Design the forward and reverse control of a toy's handset: push one end to go ahead, the other to go back, let go and it centres. Five-year-olds use it, and some will press with 50 N. 50,000 a year.

The datum is the pivot's axis, x along the handset. Bearings for 3 mm pins are centred 6.6 mm to each side and are 1.6 mm wide; they close round the pins when the cover goes on. The cover's opening is 24.4 x 10.6 mm with round ends, and its top is 3.2 mm above the axis.

Below lie two microswitches, 5.8 mm wide, reaching from 0.3 to 13.1 mm each way. Their tops are 1.5 mm under the axis. Their plungers, at x = 8.2 and -8.2, stand 0.9 mm proud, trip after 0.4 mm at 1.5 N and bottom at 0.7 mm. Round each plunger stands a spring: 3.2 mm outside, 2.4 mm inside, 5.5 mm long when fitted, 1.7 N/mm.

The plungers must not be what stops a 50 N push. The underside is therefore cut to two slopes of 7 degrees, so that at full tilt the end wall lies flat on the switch's case. It touches over about 8 mm2, or 6 MPa. The toe's outer edge leads as the rocker tilts: from 0.3 mm above the plunger it would press it 0.76 mm by then, so the plunger would bottom first, at about 6.6 degrees, and take the push. The toes therefore stop 0.5 mm above the plungers at rest. Full tilt presses a plunger 0.56 mm, past its trip at 0.4 and short of its end at 0.7.

The rocker is a hollow ABS shell, 23 x 10 mm with 1.3 mm walls, moulded with the parting through its pivot. Integral 3 mm pins reach 7.6 mm to each side, and the cover traps them.

Inside, each spring bears on the ceiling 4 mm above the axis. A toe of about 2.2 mm goes down through the spring and stops 0.5 mm above the plunger, so neither switch is touched at rest. It trips after 0.9 mm, at about 6 degrees, for about 3.7 N at the fingertip.

The top is dished by 1.2 mm and has three low ribs at each end, so a thumb finds the middle without looking.

The model, in FreeCAD:

```python
"""Rocker. Its origin is on the pivot. A spring under each end centres it; it trips a switch at 3.7 N."""

import math
import FreeCAD as App
import Part
from FreeCAD import Vector

SIDES = (1, -1)  # the two ends along x, or the two pins along y
DRAFT = 1
RIB_T = 1.2
BOARD_Z = 4.2
BOARD_T = 1.6
BOARD_TOP = BOARD_Z + BOARD_T
MICRO_H = 6.5
PLUNGER_H = 0.9
CASE_TOP = BOARD_TOP + MICRO_H
TOE_D = 2
SPRING_D = 3.2
SPRING_L = 5.5
ROCKER_L = 23
ROCKER_W = 10
ROCKER_TOP = 20
ROCKER_DIP = 1.2
ROCKER_RIB_XS = (3, 6, 9)
PIVOT_Z = 13.8
PIVOT_D = 3
PIVOT_Y = 6.6
ROCKER_WALL = 1.3
ROCK, ROCKER_ARM, ROCKER_PLAY = 7, 8.2, 0.5  # a switch trips at 6 degrees; at 7 the rim lands on its case; with a play of 0.3 the plunger would bottom first


def tan(degrees):
    return math.tan(math.radians(degrees))


def oblong(length, width, z):
    c, r = (length - width) / 2, width / 2
    return Part.Wire([
        Part.LineSegment(Vector(-c, -r, z), Vector(c, -r, z)).toShape(),
        Part.Arc(Vector(c, -r, z), Vector(c + r, 0, z), Vector(c, r, z)).toShape(),
        Part.LineSegment(Vector(c, r, z), Vector(-c, r, z)).toShape(),
        Part.Arc(Vector(-c, r, z), Vector(-c - r, 0, z), Vector(-c, -r, z)).toShape(),
    ])


def drafted(length, width, z0, z1, draft=DRAFT, x=0, angle=0):
    """An oblong raised or sunk from z0 to z1; it narrows by the draft."""
    inset = 2 * abs(z1 - z0) * tan(draft)
    block = Part.makeLoft([oblong(length, width, z0), oblong(length - inset, width - inset, z1)], True, True)
    block.rotate(Vector(0, 0, 0), Vector(0, 0, 1), angle)
    block.translate(Vector(x, 0, 0))
    return block


def toe(x, d, z0, z1, draft, edge):
    """A round peg sunk from z0 to z1; it narrows by the draft and its far edge is rounded."""
    height = z0 - z1
    peg = Part.makeCone(d / 2, d / 2 - height * tan(draft), height, Vector(x, 0, z0), Vector(0, 0, -1))
    return peg.makeFillet(edge, [e for e in peg.Edges if e.CenterOfMass.z < z1 + 0.01])


def rod(start, end, d):
    way = end - start
    return Part.makeCylinder(d / 2, way.Length, start, way)


top, dip_r, case = ROCKER_TOP - PIVOT_Z, (ROCKER_L / 2) ** 2 / (2 * ROCKER_DIP), CASE_TOP - PIVOT_Z
centre, seat = top - ROCKER_DIP + dip_r, case + SPRING_L

rocker = drafted(ROCKER_L, ROCKER_W, -PIVOT_D / 2, 0, 0)
rocker = rocker.fuse(drafted(ROCKER_L, ROCKER_W, 0, top + 1)).removeSplitter()
rocker = rocker.cut(rod(Vector(0, -ROCKER_W, centre), Vector(0, ROCKER_W, centre), 2 * dip_r))
rocker = rocker.cut(drafted(ROCKER_L - 2 * ROCKER_WALL, ROCKER_W - 2 * ROCKER_WALL, -PIVOT_D / 2, seat, 0.55))
for length, angle in ((2 * ROCKER_ARM - SPRING_D - 1.6, 0), (ROCKER_W - ROCKER_WALL, 90)):  # ribs
    rocker = rocker.fuse(drafted(length, RIB_T, seat, 0, 0.55, angle=angle)).removeSplitter()
for side in SIDES:
    below = Part.makeBox(2 * ROCKER_L, 2 * ROCKER_W, 10, Vector(-ROCKER_L, -ROCKER_W, case - 10))
    below.rotate(Vector(0, 0, 0), Vector(0, 1, 0), -side * ROCK)
    rocker = rocker.cut(below).removeSplitter()
for side in SIDES:
    pin = rod(Vector(0, side * (ROCKER_W / 2 - ROCKER_WALL), 0), Vector(0, side * (PIVOT_Y + 1), 0), PIVOT_D)
    rocker = rocker.fuse(pin).removeSplitter()
    presser = toe(side * ROCKER_ARM, TOE_D + 0.2, seat, case + PLUNGER_H + ROCKER_PLAY, 0.6, 0.6)  # presses a plunger
    rocker = rocker.fuse(presser).removeSplitter()
    for x in ROCKER_RIB_XS:
        face = centre - math.sqrt(dip_r ** 2 - x ** 2)
        ridge = drafted(ROCKER_W - 3.6, 1.6, face - 0.3, face + 0.4, 25, side * x, 90)
        rocker = rocker.fuse(ridge).removeSplitter()

result = rocker
Part.show(result)
```
